- Keeps debris out of a floor scrubber's clean-water tank during filling by hose or bucket. The tank's outlet has a bore of only 6.5 mm.
- Datum: centre of the 84 mm round fill opening, on the tank's outside. That face is convex, 541 mm in radius, curving up and down the nose. The opening faces forward and up, its axis 37° above the horizontal.
- Two M4 threads in the tank, 53 mm to the left and right of the centre.
- The face is the floor of a recess, about 131 mm wide at 62 mm below the centre and 166 mm wide at 56 mm above it.
- Inside the tank there is room for a basket 30 mm deep at the opening's upper edge and 100 mm deep at its lower edge, measured along the axis.
- A push-in cover closes the opening. Its plug is 77 mm across and reaches 8 mm below the tank's face. Its edge follows the same curve, 2.5 mm off the tank.
- Water up to 60 °C with detergent.
- 2,000 a year.

The outlet's 6.5 mm bore sets the mesh: 151 holes of 4 mm in the floor of a basket stop any lump that could block it. The basket is 83.4 mm across at the top, so it drops into the opening with 0.3 mm all round. Its bore leaves about 0.8 mm round the cover's plug.

Filling by hose or bucket sets the basket's depth. The basket leans with the opening, so water that backs up spills over its lower edge. With a flat floor 30 mm down, that happens when only 6 of 36 holes are covered, by 10 mm at most. They pass about 1 litre a minute, and a hose brings over ten. So the basket is 90 mm deep on its lower side, and just under 30 mm on its upper side, where the tank has no more room. The floor that slants between them has holes all over, in staggered rows at 5.5 mm pitch and parallel to the basket's axis, so that the tool still opens straight. 82 of them lie under water before any spills, by up to 45 mm, and pass about 22 litres a minute: enough for a hose, or for a 10 litre bucket in half a minute.

A plate 2.4 mm thick surrounds it, curved to the tank and held by two screws. It fills the gap under the cover's edge, so the cover has a smooth seat. The plate widens from 128 to 158 mm, as the recess does.

I injection mould it in polypropylene, which stands warm water and detergent. Basket walls and floor are about 2.5 mm, close to the plate, so the piece cools evenly. The basket tapers by 3 mm in diameter over its depth and leaves the tool straight along its axis.

CAD program (CadQuery, mm):

```python
"""Fill screen."""

import cadquery as cq

SIDES = (-1, 1)
TONGUE_R = 541
FILL_D = 84
FILL_SCREW_Y = 53
FLOOR = [(-48, -96), (48, -24)]  # underside of the basket's slanted floor, as x and z
HOLE_PITCH = 5.5


def turned(profile):
    """A profile (r, z) revolved about z."""
    return cq.Workplane("XZ").polyline(profile).close().revolve(360, (0, 0, 0), (0, 1, 0))


def nose_curve(height):
    """All that lies less than so high over the recess's floor; z points out of the tank, x up the nose."""
    return cq.Workplane("XZ", origin=(0, 0, -TONGUE_R)).circle(TONGUE_R + height).extrude(100, both=True)


def above_floor(height):
    """All that lies more than so high over the underside of the basket's floor."""
    corners = [*[(x, z + height) for x, z in FLOOR], (48, 20), (-48, 20)]
    return cq.Workplane("XZ").polyline(corners).close().extrude(50, both=True)


def make_fill_screen():
    r = FILL_D / 2 - 0.3
    plate = (
        cq.Workplane("XY", origin=(0, 0, -6))
        .polyline([(56, 79), (-62, 64), (-62, -64), (56, -79)])
        .close()
        .extrude(10)
        .edges("|Z")
        .fillet(5)
        .intersect(nose_curve(2.5).cut(nose_curve(0.1)))
    )
    screen = plate.union(turned([(0, 0.5), (r, 0.5), (r - 1.7, -100), (0, -100)]).intersect(above_floor(0)))
    screen = screen.cut(turned([(0, 5), (r - 2.4, 5), (r - 4.1, -100), (0, -100)]).intersect(above_floor(3.1)))  # the basket
    rows = [(k * HOLE_PITCH * 3**0.5 / 2, (m + k % 2 / 2) * HOLE_PITCH) for k in range(-7, 8) for m in range(-7, 8)]
    screen = screen.cut(
        cq.Workplane("XY", origin=(0, 0, -100))
        .pushPoints([(x, y) for x, y in rows if x * x + y * y < 35**2])  # clear of the basket's wall
        .circle(4 / 2)
        .extrude(100)
    )
    return screen.cut(
        cq.Workplane("XY")
        .pushPoints([(0, s * FILL_SCREW_Y) for s in SIDES])
        .circle(4.5 / 2)
        .extrude(10, both=True)
    )


result = make_fill_screen()
```
